Design the top block of a photometer flow cell; it closes the liquid chamber, carries two hose stubs and is the finger hold. From the centre of its underside, it rests on quartz-glass walls covering 12.5 x 12.5 mm, with a chamber opening 6.5 mm wide and 2 mm deep in the middle and an inlet duct, 1.5 mm at its mouth, 4.75 mm to the right. The stubs stand upright on top, 3.25 mm left and right, with roots 5.2 mm across and 1.6 mm bores. The holder's rim is 7.5 mm above the underside; fingers need 5 mm more, and the top may lie at most 20 mm up. Air must leave by the left stub, stray light be absorbed and the inlet side be recognisable. Each stub brings 30 N down, 25 N up or 86 N·mm of tilt; liquid reaches 3 bar, and the autoclave 121 °C. 1,000 a year.

Black quartz glass absorbs the light and fuses to the quartz walls. The block is sawn from square bar, 14.5 mm high, which puts 7 mm above the holder's rim.

The inlet must shift from 3.25 mm at the top to 4.75 mm at the underside, so its 1.5 mm bore leans 5.9 degrees. It keeps 0.75 mm to the chamber and to the outer face. The outlet bore is parallel, so one tilted set-up drills both. The longer is 9.7 diameters deep.

Over the chamber the underside is hollowed into a roof that climbs 2 mm over 5.5 mm, or 20 degrees, toward the left. It ends in a round pocket with a 0.6 mm cone, which the outlet bore cuts at its point. Two corners beside it, 0.2 mm² each, stay flat.

An arrow 6 mm long and 0.3 mm deep in the front marks the inlet.

CAD program (build123d, mm):

```python
"""Head."""

from build123d import *

SIDE = 12.5  # standard cuvette footprint, for a cuvette holder of 12.65 to 13
BODY_H = 35  # compact cell, lower than the standard 45
FOOT_H = 3
PATH = 2
APERTURE_W = 6.5
APERTURE_H = 17.5  # serves beams 8.5 and 15 above the base
CORNER_BEVEL = 0.3
END_BEVEL = 0.2
HEAD_Z = FOOT_H + APERTURE_H  # seams between the black pieces
HEAD_H = BODY_H - HEAD_Z
LEG_W = (SIDE - APERTURE_W) / 2
LEG_X = (APERTURE_W + LEG_W) / 2
STUB_PITCH = 6.5
BORE_D = 1.5  # in the head; the duct is countersunk to it
BORE_TOPS = [Vector(x, 0, HEAD_H) for x in (STUB_PITCH / 2, -STUB_PITCH / 2)]
BORE_RUN = BORE_TOPS[0] - Vector(LEG_X, 0, 0)  # both bores lean alike
ROOF_H = 2  # a slope of 20 degrees that leads bubbles to the outlet
FUNNEL_X = -(APERTURE_W - PATH) / 2  # the roof's round, high end
FUNNEL_H = 0.6  # its cone
ARROW_X = 4.4
ARROW_Z = 0.5
ARROW_L = 6
ARROW_W = 0.8
BARB_L = 1.8  # the point is two strokes of the wheel at 45 degrees
ARROW_DEPTH = 0.3
ON_BASE = (Align.CENTER, Align.CENTER, Align.MIN)

with BuildPart() as head:
    Box(SIDE, SIDE, HEAD_H, align=ON_BASE)
    chamfer(head.edges().filter_by(Axis.Z), CORNER_BEVEL)
    chamfer(head.edges().group_by(Axis.Z)[-1], END_BEVEL)
    with BuildSketch(Plane.XZ):
        Polygon((FUNNEL_X, 0), (APERTURE_W / 2, 0), (FUNNEL_X, ROOF_H), align=None)
    extrude(amount=PATH / 2, both=True, mode=Mode.SUBTRACT)
    with Locations((FUNNEL_X, 0, ROOF_H)):
        Cylinder(PATH / 2, ROOF_H, align=(Align.CENTER, Align.CENTER, Align.MAX), mode=Mode.SUBTRACT)
        Cone(PATH / 2, 0, FUNNEL_H, align=ON_BASE, mode=Mode.SUBTRACT)
    with Locations(*[Plane(top, z_dir=BORE_RUN) for top in BORE_TOPS]):
        Hole(BORE_D / 2)
    with BuildSketch(Plane.XZ.offset(SIDE / 2)):
        with Locations((ARROW_X, ARROW_Z)):
            Rectangle(BARB_L, ARROW_W, rotation=45, align=Align.MIN)
            Rectangle(ARROW_W, BARB_L, rotation=45, align=Align.MIN)
        with Locations((ARROW_X, ARROW_Z + ARROW_W)):
            Rectangle(ARROW_W, ARROW_L - ARROW_W, align=(Align.CENTER, Align.MIN))
    extrude(amount=-ARROW_DEPTH, mode=Mode.SUBTRACT)

result = head.part
```
